This hand latch keeps a full spray tank from jumping out of a drone. It turns 90° under a frame rail; 6,000 a year.

Datum: the pivot at the rail's underside, x outward, y along the rail, z up. The rail spans x = ±12.5, with its edges rounded to 1.5 mm. The pivot is a steel sleeve, 10 mm outside and 10 mm long, clamped by an M5 screw and a 15 mm washer. The tank's flank is at x = -18.5. A groove in it runs in to x = -36.5, and the groove's floor is a ledge at z = -7.4 with a rim rounded to 6 mm.

Shut, the latch must stay 2 mm above the ledge, because the tank is being weighed. Open, nothing may reach inside x = -12.5. A folded arm lies at x = 73. An M8 x 16 ball plunger marks both ends by clicking into holes in the rail at (8.5, ±8.5).

A 3 g jolt pushes the latch up with 500 N, at x = -28. Gloves, rain and pesticide are normal.

Nose, hub, stop and grip lie in different planes, which suits one die casting in A380; only the pivot and plunger holes are drilled and tapped afterwards. Powder coating protects it.

The nose reaches 32 mm from the pivot and so overlaps the ledge by 13.5 mm, enough to get past its rounded rim. It is 50 mm wide and 5 mm thick. Thrown up, it leans on the rail's edge with a lever of 17 mm: 500 N gives 8.5 N·m, or 41 MPa, against about 160 MPa at yield. With 0.4 mm of play under the rail, its underside stands the required 2 mm over the ledge. Its leading edge is bevelled.

The hub is 9.6 mm high on the 10 mm sleeve, so the clamped screw can't jam it. One boss holds pivot and plunger. A 6 mm post meets the rail's outer face at both ends of the swing. The grip hangs down for a gloved finger, and open it reaches x = 50, 23 mm short of the folded arm.

The model, in OpenSCAD:

```openscad
/* Tank latch. */

$fn = 96;

RAIL_W = 25;
PLUNGER_D = 8;
LATCH_T = 5;
LATCH_PLAY = 0.4;
// from its pivot; the grip's middle, thickness, start and depth
LATCH_REACH = 32;
LATCH_NOSE = [-12, 38];
LATCH_LEVER = 50;
LATCH_GRIP = [9, 4, 22, 14];
LATCH_SLEEVE = [5.3, 10, 10];
LATCH_HUB = 17;
LATCH_STOP = 6;
DETENT_AT = 8.5;
DRAFT = 2;
FILLET = 0.8;
eps = 0.01;

LATCH_H = LATCH_SLEEVE[2] - LATCH_PLAY;
STOP_AT = (RAIL_W + LATCH_STOP) / 2;
PIVOT_D = LATCH_SLEEVE[1] + 0.2;

function rect(x0, x1, y0, y1, r) = [[x0, y0, r], [x1, y0, r], [x1, y1, r], [x0, y1, r]];

// Points of an outline through counterclockwise corners [x, y, radius], so much further in all round.
function outline(corners, by = 0) = [
    let (n = len(corners))
    for (k = [0 : n - 1])
        let (
            c = corners[k],
            before = corners[(k + n - 1) % n],
            after = corners[(k + 1) % n],
            a = [c[0] - before[0], c[1] - before[1]],
            b = [after[0] - c[0], after[1] - c[1]],
            r = c[2],
            heading = atan2(a[1], a[0]),
            turn = atan2(cross(a, b), a * b),
            side = sign(turn),
            centre = [c[0], c[1]] - a / norm(a) * r * tan(abs(turn) / 2)
                     + side * r * [-sin(heading), cos(heading)],
            steps = ceil(abs(turn) * $fn / 360)
        )
        for (i = [0 : steps])
            let (h = heading + turn * i / steps)
            centre - (side * r - by) * [-sin(h), cos(h)]
];

// Drafted wall with a fillet at its foot, as [inset, height] from its end down to its foot.
function footed(length, steps = 16) = [
    [length * tan(DRAFT), length],
    for (i = [0 : steps])
        let (a = DRAFT + (90 - DRAFT) * i / steps)
        [FILLET * (cos(a) - tan(45 - DRAFT / 2)), FILLET * (1 - sin(a))],
    [-FILLET * tan(45 - DRAFT / 2), -eps]
];

// Hangs an outline below z = 0, with its wall given as [inset, depth] from the lowest point up.
module prism(corners, wall) {
    n = len(outline(corners));
    m = len(wall);
    points = [for (w = wall) for (p = outline(corners, w[0])) [p[0], p[1], -w[1]]];
    faces = [
        [for (i = [0 : n - 1]) i],
        [for (i = [n - 1 : -1 : 0]) (m - 1) * n + i],
        for (j = [0 : m - 2]) for (i = [0 : n - 1])
            let (next = (i + 1) % n)
            [j * n + i, (j + 1) * n + i, (j + 1) * n + next],
        for (j = [0 : m - 2]) for (i = [0 : n - 1])
            let (next = (i + 1) % n)
            [j * n + i, (j + 1) * n + next, j * n + next]
    ];
    polyhedron(points, faces, convexity = 6);
}

module plate() {
    lead = LATCH_NOSE[0];
    trail = LATCH_NOSE[1];
    x = LATCH_GRIP[0];
    thick = LATCH_GRIP[1];
    lobe = STOP_AT + LATCH_STOP;
    plan = [
        [-LATCH_REACH, lead, 6],
        [LATCH_HUB / 2, lead, 9],
        [lobe, STOP_AT - 4, 8],
        [lobe, lobe, 6],
        [x + thick, lobe + 4, 5],
        [x + thick, LATCH_LEVER, 3.5],
        [x - thick, LATCH_LEVER, 3.5],
        [0, trail, 8],
        [-LATCH_REACH, trail, 6]
    ];
    difference() {
        prism(plan, [[LATCH_T * tan(DRAFT), LATCH_T], [0, 0]]);
        // the nose's lead-in
        translate([0, lead + 2.5, -LATCH_T])
            rotate([-30, 0, 0])
                translate([-50, -10, -10])
                    cube([100, 20, 10]);
    }
}

// one boss for pivot and plunger
module boss() {
    hub = LATCH_HUB / 2;
    translate([0, 0, -LATCH_T])
        rotate(45)
            prism(rect(-hub, DETENT_AT / cos(45) + hub - 1, -hub, hub, hub - 0.5),
                  footed(LATCH_H - LATCH_T));
}

module grip() {
    x = LATCH_GRIP[0];
    thick = LATCH_GRIP[1];
    translate([0, 0, -LATCH_T])
        prism(rect(x - thick / 2, x + thick / 2, LATCH_GRIP[2], LATCH_LEVER - 2, 1.8),
              footed(LATCH_GRIP[3] - LATCH_T));
}

module stop_post() {
    translate([STOP_AT, STOP_AT, 0])
        rotate_extrude()
            polygon([
                [0, -eps],
                [0, LATCH_STOP],
                for (w = footed(LATCH_STOP)) [LATCH_STOP / 2 - w[0], w[1]]
            ]);
}

// Drilled holes; threads at the major diameter.
module bores() {
    translate([0, 0, -LATCH_H - 1])
        cylinder(d = PIVOT_D, h = LATCH_H + 2);
    translate([0, 0, -LATCH_H - eps])
        cylinder(r1 = PIVOT_D / 2 + 0.4 + eps, r2 = PIVOT_D / 2 - 0.6, h = 1 + eps);
    translate([DETENT_AT, DETENT_AT, -LATCH_H - 1])
        cylinder(d = PLUNGER_D, h = LATCH_H + 2);
}

// Shut, from its upper face: x outward, y along its lever. Its post meets the rail's outer face at both ends of the swing.
difference() {
    union() {
        plate();
        boss();
        grip();
        stop_post();
    }
    bores();
}
```
